- Closes the left flank of a pool robot between two wheels. Datum: floor, midway between axles; x outward, y aft, z up; mm.
- Wheel covers: radius 80, centres y ±157.5, z 89, outer face x 194.
- Track runs above and below. Its inner teeth end 78 from the axles' height and lie between x 156 and 190.5. They must not sag inward.
- Tub side at x 137: sockets of 11.4 at (y, z) −36, 76; 36, 76; 0, 33; 40, 138. Slots 3.4 wide and 14 high at z 89, outer edges at y ±68.1; wall's inner face at x 133.9.
- Infrared window 30 x 15 at y −45, z 128.5.
- A foam float is pushed on from behind, over the first three sockets' line.
- A coloured trim lies in its face, held at four points: −85, 152; −5, 140; 55, 105; 77, 45.
- Sun, chlorine, knocks from pool walls. Removable for service.
- 30,000 a year.

Sun decides the material: ASA keeps its colour where ABS would chalk. The panel is injection moulded, 3 mm thick, and drawn outward, with two slides for the clips' barbs.

Its ends follow the wheels at a radius of 81.2 mm, which leaves 1.2 mm round the covers. Two long ribs behind the plate lie 0.5 mm inside the track's teeth and catch a run that sags.

Four hollow 11 mm posts reach the tub's sockets and take knocks. Three of them also hold the float. Two clips reach through the tub's slots and hook 0.7 mm behind the wall. Gussets stiffen them up to the track's inner edge, so mainly the last 18 mm bends: about 1.5 x 2.2 x 0.7 / 18² = 0.7 % strain, which ASA bears each time the panel comes off. The barbs are square and don't yield to a pull: with the wheel covers off, a slim screwdriver past each end of the panel presses its clip in.

The trim gets a bed 1.3 mm deep with four 3.2 mm holes. The hollow below it is repeated on the back, so the wall stays even.

The part in build123d (millimetres):

```python
"""Left side panel."""

import functools
import math
from build123d import *

def tan(degrees):
    return math.tan(math.radians(degrees))


DRAFT = 0.6
AXLE_Y, AXLE_Z = 157.5, 89
X, Y, Z = Vector(1, 0, 0), Vector(0, 1, 0), Vector(0, 0, 1)
MOUTH_X = 133
WINDOW_W, WINDOW_H = 30, 15
SIDE_X = 137
FLOOR_Z = 18
TRACK_X = 152
TOOTH_R = 78
BARB = 0.7
PEG_D = 3
PANEL_X, PANEL_T, PANEL_H, PANEL_R = 194, 3, 157, 81.2
SWEEP_SINK = 1.3
SWEEP_TOP = [(-8, 167.5), (9, 162), (41, 140), (74, 115)]
SWEEP_UNDER = [(-6, 121), (15, 115), (36, 96), (57, 65), (74, 30)]
SWEEP_TIP = (118, 10.5)
SWEEP_PEGS = [(-85, 152), (-5, 140), (55, 105), (77, 45)]
SCOOP_CORNER, SCOOP_SLOPE = (-109, 16), 0.058
SIDE_EYE = (-45, 128.5)
PANEL_POSTS, PANEL_HOOK_Y, POST_D = [(-36, 76), (36, 76), (0, 33), (40, 138)], 68, 11


def beyond(plane, gap=0.0):
    """All that lies on the side to which the plane's normal points."""
    return Solid.make_box(1400, 1400, 700, Plane(plane.from_local_coords((-700, -700, gap)), plane.x_dir, plane.z_dir))


def pin(at, way, d, length, draft=DRAFT):
    """A round hole or peg, d across where it starts, that narrows on its way."""
    plane = Plane(at, z_dir=way)
    return Solid.make_cone(d / 2, d / 2 - length * tan(draft), length, plane) if draft else Solid.make_cylinder(d / 2, length, plane)


def boss(top, way, d, length):
    """A boss, d across at its top, that widens on its way to the wall."""
    return pin(top, way, d, length, -DRAFT)


def slab(at, way, w, h, length, r=0.0, draft=DRAFT, across=X):
    """A rib, pad or pocket of w by h where it starts, that narrows on its way, or widens with a negative draft."""
    if draft < 0:
        more = length * tan(-draft)
        return slab(Vector(at) + way * length, -way, w + 2 * more, h + 2 * more, length, r and r + more, -draft, across)
    with BuildPart() as pad:
        with BuildSketch():
            RectangleRounded(w, h, r) if r else Rectangle(w, h)
        extrude(amount=length, taper=draft)
    return pad.part.solid().moved(Plane(at, x_dir=across, z_dir=way).location)


def outline(points, plane=Plane.XY):
    return Face(Wire.make_polygon([plane.from_local_coords(p) for p in points]))


def panel_outline():
    with BuildSketch(Plane.YZ) as plate:
        with Locations((0, AXLE_Z)):
            Rectangle(2 * SWEEP_TIP[0] - 2, PANEL_H)
        with Locations((-AXLE_Y, AXLE_Z), (AXLE_Y, AXLE_Z)):
            Circle(PANEL_R, mode=Mode.SUBTRACT)
    return plate.sketch.face()


def sweep_outline(gap):
    """The seat of the coloured trim, here called the sweep; a gap makes the outline smaller."""
    top, under = [(y - gap, z - gap) for y, z in SWEEP_TOP], [(y + gap, z + gap) for y, z in (*SWEEP_UNDER, SWEEP_TIP)]
    with BuildSketch(Plane.YZ) as sweep:
        with BuildLine():
            Spline(*top, tangents=[(1, 0), (4, -3)])
            Polyline(top[-1], (AXLE_Y - 70, 90), (AXLE_Y, 0), under[-1], under[-2])
            Spline(*under[:-1], tangents=[(1, 0), (2, -5)])
            Polyline(under[0], (-AXLE_Y, under[0][1]), (-AXLE_Y, top[0][1]), top[0])
        make_face()
        with Locations((SIDE_EYE[0], SIDE_EYE[1] - 2)):
            RectangleRounded(WINDOW_W + 2.6 + 2 * gap, WINDOW_H + 6.6 + 2 * gap, 3, mode=Mode.SUBTRACT)
    return sweep.sketch.face()


def scoop(sink):
    """The hollow under the sweep, which deepens toward the tail."""
    def rim(x, inset):
        curve = [Vector(x, y - 1 - inset * 0.9, z - 1 - inset * 0.5) for y, z in SWEEP_UNDER[:-1]] + [Vector(x, SWEEP_UNDER[-1][0] - 1.5 - inset * 1.4, SWEEP_UNDER[-1][1] + inset * 1.3)]
        corners = [curve[-1], Vector(x, SCOOP_CORNER[0] - 20, SCOOP_CORNER[1] - 2 + inset * 1.3), Vector(x, SCOOP_CORNER[0] - 20, curve[0].Z), curve[0]]
        return Wire([Edge.make_spline(curve, tangents=[Y, Vector(0, 2, -5)]), *[Edge.make_line(a, b) for a, b in zip(corners, corners[1:])]])

    floor = Plane((PANEL_X, *SCOOP_CORNER), x_dir=(0, 0.647, 0.763), z_dir=(1, 0.763 * SCOOP_SLOPE, -0.647 * SCOOP_SLOPE))
    hollow = Solid.make_loft([rim(PANEL_X + 0.5, 0), rim(PANEL_X - 9, 9)], ruled=True) & beyond(floor)
    return hollow.moved(Pos(-sink, 0, 0))


def inner_side(z):
    """Where the inside of the tub's side wall lies at a height."""
    return MOUTH_X + 0.2 + (z - FLOOR_Z) * tan(DRAFT)


@functools.cache
def make_left_side_panel():
    back = PANEL_X - PANEL_T
    with BuildPart() as panel:
        extrude(panel_outline().moved(Pos(back, 0, 0)), PANEL_T, dir=X)
        add(scoop(PANEL_T) & Solid.extrude(panel_outline(), X * PANEL_X))
        # Guides behind the track's two runs, posts, and the two clips
        add([slab((back, 0, AXLE_Z + s * (TOOTH_R - 1.8)), -X, 200, 2.6, back - TRACK_X - 2, across=Y) for s in (-1, 1)])
        add([boss((SIDE_X, y, z), X, POST_D, back - SIDE_X) for y, z in PANEL_POSTS])
        add([pin((SIDE_X, y, z), X, POST_D - 3.4, back - SIDE_X).cut(scoop(PANEL_T)) for y, z in PANEL_POSTS], mode=Mode.SUBTRACT)
        catch = inner_side(AXLE_Z - 7) - 0.05
        for s in (-1, 1):
            clip = [(back, 0), (catch, 0), (catch, BARB + 0.1), (catch - 1, BARB + 0.1), (catch - 5, -0.8), (catch - 5, -1.9), (back, -2.7)]
            add(Solid.extrude(outline([(x, s * (PANEL_HOOK_Y + y)) for x, y in clip], Plane.XY.offset(AXLE_Z - 8)), Z * 16) & slab((back, s * PANEL_HOOK_Y, AXLE_Z), -X, 20, 14, 70, across=Y))
            gusset = outline([(x, s * (PANEL_HOOK_Y + y)) for x, y in ((back, -1), (TRACK_X, -1), (TRACK_X, -2.2), (back, -10))], Plane.XY.offset(AXLE_Z - 2))
            add(Solid.extrude(gusset, Z * 4) & slab((back, s * PANEL_HOOK_Y, AXLE_Z), -X, 30, 2.2, 50, across=Y))
        add(scoop(0), mode=Mode.SUBTRACT)
        extrude(sweep_outline(0).moved(Pos(PANEL_X - SWEEP_SINK, 0, 0)), PANEL_T, dir=X, mode=Mode.SUBTRACT)
        with BuildSketch(Plane.YZ.offset(back)):
            with Locations(SIDE_EYE):
                RectangleRounded(WINDOW_W + 1, WINDOW_H + 1, 2.5)
            with Locations(*SWEEP_PEGS):
                Circle(PEG_D / 2 + 0.1)
        extrude(amount=PANEL_T, mode=Mode.SUBTRACT)
    return panel.part


result = make_left_side_panel()
```
